- Joins a ball nut to the carriage plate of a vertical lift.
- Datum: screw axis, y to the rear; z 0 is the top of the nut's flange.
- Nut: body 50 diameter and 40 long above the flange; six M8 on a 65 circle, at 0, 45, 135, 180, 225 and 315 degrees, from below.
- Carriage plate: rear face at y -37.
- Column behind: front face at y 47. Guide blocks at both sides begin at x ±82.
- Hanging load 7.2 kN, always downward. A stalled drive can push 26 kN.
- Indoors, lightly oiled, 25 mm/s.
- One per machine, 40 machines a year.

The weight should press the housing onto the nut's flange, so that the six M8 screws only locate it. The block therefore sits on top of the flange, with a 50 mm bore right through for the nut's body.

It is sawn from S355 bar, 104 x 70 x 55, and bored. The front reaches the carriage plate at y -37. The rear ends at y 33, which leaves 8 mm behind the bore and 14 mm to the column. The 55 mm height houses the whole nut body and leaves room for the cross screws above the M8 threads.

Two M12 threads at x ±39, z 38 draw it to the plate. At about 55 kN each and a friction of 0.15 they hold 16 kN, twice the hanging load. A full stall would shift the joint by the play of the holes and then load the screws in shear. It pushes 26 kN, 10 kN more than the joint holds. Two hardened 10 x 32 dowels at x ±20, z 38 therefore take the whole 26 kN. They enter the housing 12 mm deep from the front face, which puts about 110 MPa on the walls of their holes. The drill goes 2 mm deeper for the reamer's lead, and stays 2.5 mm clear of the nut's bore.

The plate's designer is asked for two 10 mm holes right through the plate, in line with these. Both pieces are reamed together, once the housing is squared to the plate. The dowels go in from the plate's front, and have an internal thread by which they are drawn when the housing must come off.

The part in CadQuery (millimetres):

```python
"""Nut housing."""

import math
import cadquery as cq


def polar(radius, angle):
    return radius * math.cos(math.radians(angle)), radius * math.sin(math.radians(angle))


PITCH = {8: 1.25, 12: 1.75}

# Flange nut to DIN 69051
NUT_D = 50
FLANGE_T = 12
NUT_CIRCLE = 65
NUT_ANGLES = (0, 45, 135, 180, 225, 315)

LEAD_IN = 0.5
GUIDE_TOP = 45
SEAT_DEPTH = 1
CORE_Y0 = 47
LIFT_BAR_T = 40
LIFT_SEAT_Y = CORE_Y0 - LIFT_BAR_T + SEAT_DEPTH
CARRIAGE_Y1 = LIFT_SEAT_Y - GUIDE_TOP
NUT_HOUSING_X, NUT_HOUSING_Y, NUT_HOUSING_L = 52, 33, 55
BOLT_Z = 168 - 130

BOTTOM = cq.Workplane(cq.Plane(origin=(0, 0, 0), xDir=(1, 0, 0), normal=(0, 0, -1)))
FRONT = cq.Workplane("XZ", origin=(0, CARRIAGE_Y1, 0))


def tap_drill(d):
    return round(d - PITCH[d] + 0.01, 1)


def tap(body, face, points, d, length, grip):
    """Tapped holes, blind with room for the tap's lead."""
    lead = math.ceil(2 * PITCH[d])
    depth = length - grip + lead
    holes = body.copyWorkplane(face).pushPoints(points).hole(d, depth)
    return holes.copyWorkplane(face).pushPoints(points).hole(tap_drill(d), depth + lead)


def ream(body, face, points, d, length, grip):
    """Blind holes for dowels, reamed together with the plate and drilled deeper by the reamer's lead."""
    depth = length - grip
    holes = body.copyWorkplane(face).pushPoints(points).hole(d, depth)
    return holes.copyWorkplane(face).pushPoints(points).hole(d - 0.2, depth + 2)


housing = (
    cq.Workplane("XY")
    .box(2 * NUT_HOUSING_X, NUT_HOUSING_Y - CARRIAGE_Y1, NUT_HOUSING_L, centered=(True, False, False))
    .translate((0, CARRIAGE_Y1, 0))
)

# A locating bore with a lead-in
housing = housing.copyWorkplane(BOTTOM).hole(NUT_D)
housing = housing.faces("<Z").edges("%CIRCLE").chamfer(LEAD_IN)

housing = tap(housing, BOTTOM, [polar(NUT_CIRCLE / 2, a) for a in NUT_ANGLES], 8, 25, FLANGE_T)
housing = tap(housing, FRONT, [(-39, BOLT_Z), (39, BOLT_Z)], 12, 35, 12)
housing = ream(housing, FRONT, [(-20, BOLT_Z), (20, BOLT_Z)], 10, 32, 20)  # take the push of a stalled drive

result = housing
```
